The speed controller of a drone motor lies in a nylon housing under the motor. This lid closes the housing from below, carries the controller and takes its heat. Make 480 a year.

Datum: motor axis, on the lid's outer face; y away from the aircraft.

- Opening: 31.4 wide, from y = −29 to 20, corners of 3; the lid lies flush.
- Controller: 24 × 36 × 9, centred on the datum, heat plate down.
- Each side wall has a hole for an M2.5 screw at y = 13, 8 above the outer face.
- A boss at y = −25 takes a 2.2 tapping screw from below.
- Air leaves the housing's far end by a vent and must be able to enter at the near end.
- It must come off for service without disturbing the motor.

Heat decides the material: an aluminium lid spreads it and passes it to the air outside, which nylon would not. Sheet 5052-H32, 1.52 mm thick, is laser cut and takes a tight bend.

The floor is 30.8 × 48.4 mm, with 0.3 mm of play all round. At y = 13 two ears, 9.6 mm wide and 12.8 mm high, stand up inside the side walls. Their 4.25 mm holes take self-clinching M2.5 nuts, so the side screws pull the walls onto metal and do not cut threads in nylon. The ears stand 31 mm apart outside. With nuts 1.5 mm thick inside them, that leaves about 0.5 mm to the controller each side.

These nuts set the ears' size. A nut wants 4.8 mm from its hole's centre to any edge. Ears of 8 × 12 mm would give it 4.0 at the sides and the top, so pressing it in would bulge the ear and weaken its grip. Its shank measures up to 4.22 mm, which a 4.2 mm hole could refuse.

The ears reach 0.8 mm into the opening's rounded corners, where the walls curve in by 0.1 mm. There 0.5 mm is taken off each ear's outer edge, so that the walls still lie flat on the ears. On the inside, where the nut sits, the full 4.8 mm remains.

The floor is cut away beside the ears to give the bends room. A 2.5 mm hole at y = −25 takes the third screw, and two 7 × 4 mm slots beside it let air in just clear of the controller.

CAD program (CadQuery, mm):

```python
"""Housing cap. Closes the hatch and spreads the speed controller's heat."""

import math

import cadquery as cq

SIDES = (1, -1)
SHEET = 1.52
BEND_R, FLANGE_CORNER = SHEET, 2
BEND_ZONE = BEND_R + SHEET
CLINCH_HOLE = 4.25
HOUSING_H = 33
HATCH_W, HATCH_Y, HATCH_R, HATCH_PLAY = 31.4, (-29, 20), 3, 0.3
EAR_Y = 13
EAR_Z = -25
# The side screws draw the nylon cheeks on to the cap's ears, which leave each clinch nut 4.8 from its hole's centre to any edge
EAR_W, EAR_H, EAR_PLAY = 9.6, 12.8, 0.2
EAR_CHAMFER = 0.5  # clears the hatch's rounded corners
CAP_SCREW_Y, CAP_VENT, CAP_VENT_X = -25, (7, 4), 9.5


def flange(width, height):
    """A sheet flange along y, bent up at the origin's outer corner from a floor that lies toward -x."""
    outer = BEND_ZONE
    s = math.sqrt(0.5)
    return (
        cq.Workplane("XZ")
        .moveTo(-outer, 0)
        .threePointArc((-outer + outer * s, outer - outer * s), (0, outer))
        .lineTo(0, height)
        .lineTo(-SHEET, height)
        .lineTo(-SHEET, outer)
        .threePointArc((-outer + BEND_R * s, outer - BEND_R * s), (-outer, SHEET))
        .close()
        .extrude(width / 2, both=True)
        .faces(">Z")
        .edges("|X")
        .fillet(FLANGE_CORNER)
    )


CAP_HALF = HATCH_W / 2 - EAR_PLAY


def cap_floor():
    floor = (
        cq.Workplane("XY", origin=(0, sum(HATCH_Y) / 2, 0))
        .rect(HATCH_W - 2 * HATCH_PLAY, HATCH_Y[1] - HATCH_Y[0] - 2 * HATCH_PLAY)
        .extrude(SHEET)
        .edges("|Z")
        .fillet(HATCH_R)
    )
    # room for the ear's bend, open to the end
    notches = (
        cq.Workplane("XY")
        .pushPoints([(side * (CAP_HALF - BEND_ZONE + 5), EAR_Y - EAR_W / 2 - 2 + 15) for side in SIDES])
        .rect(10, 30)
        .extrude(SHEET)
    )
    vents = (
        cq.Workplane("XY")
        .pushPoints([(side * CAP_VENT_X, CAP_SCREW_Y + 1.5) for side in SIDES])
        .slot2D(*CAP_VENT, angle=90)
        .extrude(SHEET)
    )
    screw_hole = cq.Workplane("XY").center(0, CAP_SCREW_Y).circle(1.25).extrude(SHEET)
    return floor.cut(notches).cut(vents).cut(screw_hole)


ear = flange(EAR_W, EAR_H)
part = (
    cap_floor()
    .union(ear.translate((CAP_HALF, EAR_Y, 0)))
    .union(ear.rotate((0, 0, 0), (0, 0, 1), 180).translate((-CAP_HALF, EAR_Y, 0)))
)

clinch_holes = (
    cq.Workplane("YZ", origin=(0, EAR_Y, HOUSING_H + EAR_Z))
    .circle(CLINCH_HOLE / 2)
    .extrude(20, both=True)
)
part = part.cut(clinch_holes)

for side in SIDES:  # the ear's outer edge next to the hatch's corner
    y = EAR_Y + EAR_W / 2 - EAR_CHAMFER
    corner = (
        cq.Workplane("XY", origin=(0, 0, -1))
        .polyline([
            (side * (CAP_HALF + 1), y - 1),
            (side * (CAP_HALF + 1), y + 1),
            (side * (CAP_HALF - 1), y + 1),
        ])
        .close()
        .extrude(EAR_H + 2)
    )
    part = part.cut(corner)

result = part
```
